About fifteen cables, 4 to 13 mm thick, cross the front of a pallet truck's drive bay, and this part keeps them away from the drive unit that steers there. All sizes are from the truck's front face, its middle and the floor. The drive unit turns about a vertical axis 175 mm behind the front; it sweeps a radius of 114 mm between 150 and 238 mm high, and 124 mm from there to 268. A steel cross bar, its rear face 9 mm behind the front, runs from 114 to 148 mm high and can carry the part. The front cover's inside lies 3 mm behind the front, and the bay is 332 mm wide. Two 4 mm camera leads come up from below at the middle, 36 mm behind the front. The load is the cables' own weight, in dry indoor air, and 200 are needed a year.

The front cover already closes one side, so the part needs only a floor and a rear wall. A strip of 2 mm S235, laser-cut and bent twice, gives both, plus a foot that laps 18 mm down the cross bar's back and is welded there.

The floor's top lies at 152 mm, just over the bar, and leaves 47 mm from the bar's rear face to the rear wall. That wall's outside stands 58 mm behind the front, or 117 mm from the steering axis, so the drive unit passes 3 mm away. The wall ends at 228 mm high. Above 238 the sweep grows to 124 mm and would strike it.

The part is 260 mm long, which leaves 36 mm to the bay's side plate at each end. A 14 mm hole in the floor lets the two camera leads up. On its bare laser-cut edge they would chafe as the truck shakes, so a bought rubber grommet for a 14 mm hole in 2 mm sheet lines it. Its 10 mm bore still passes the two leads, 8 mm side by side. It is pushed in after the welding, whose heat would spoil it, and before the leads.

The model, in CadQuery:

```python
"""Gutter. Welded behind the sill; it keeps the harness out of the steered gearbox's sweep."""

import cadquery as cq

COVER_T = 3
SILL_T = 6
GUTTER_HALF, GUTTER_Y, GUTTER_Z, GUTTER_T, GUTTER_HOLE = 130, 56, (130, 152, 228), 2, (36, 14)  # the cables that cross the bay lie in it
SILL_Y = COVER_T + SILL_T


def bend(y, z):
    """Selects the long edge at a corner of the section."""
    return cq.selectors.NearestToPointSelector((0, y, z))


foot, floor, top = GUTTER_Z
gutter = (
    cq.Workplane("YZ")
    .polyline([
        (GUTTER_Y, top),
        (GUTTER_Y, floor),
        (SILL_Y, floor),
        (SILL_Y, foot),
        (SILL_Y + GUTTER_T, foot),
        (SILL_Y + GUTTER_T, floor - GUTTER_T),
        (GUTTER_Y + GUTTER_T, floor - GUTTER_T),
        (GUTTER_Y + GUTTER_T, top),
    ])
    .close()
    .extrude(GUTTER_HALF, both=True)
)

# inside and outside of the two bends
gutter = gutter.edges(bend(GUTTER_Y, floor) + bend(SILL_Y + GUTTER_T, floor - GUTTER_T)).fillet(GUTTER_T)
gutter = gutter.edges(bend(GUTTER_Y + GUTTER_T, floor - GUTTER_T) + bend(SILL_Y, floor)).fillet(2 * GUTTER_T)

# for a rubber grommet with a bore of 10, pushed in after welding
gutter = gutter.cut(
    cq.Workplane("XY", origin=(0, GUTTER_HOLE[0], floor)).circle(GUTTER_HOLE[1] / 2).extrude(-GUTTER_T)
)

result = gutter
```
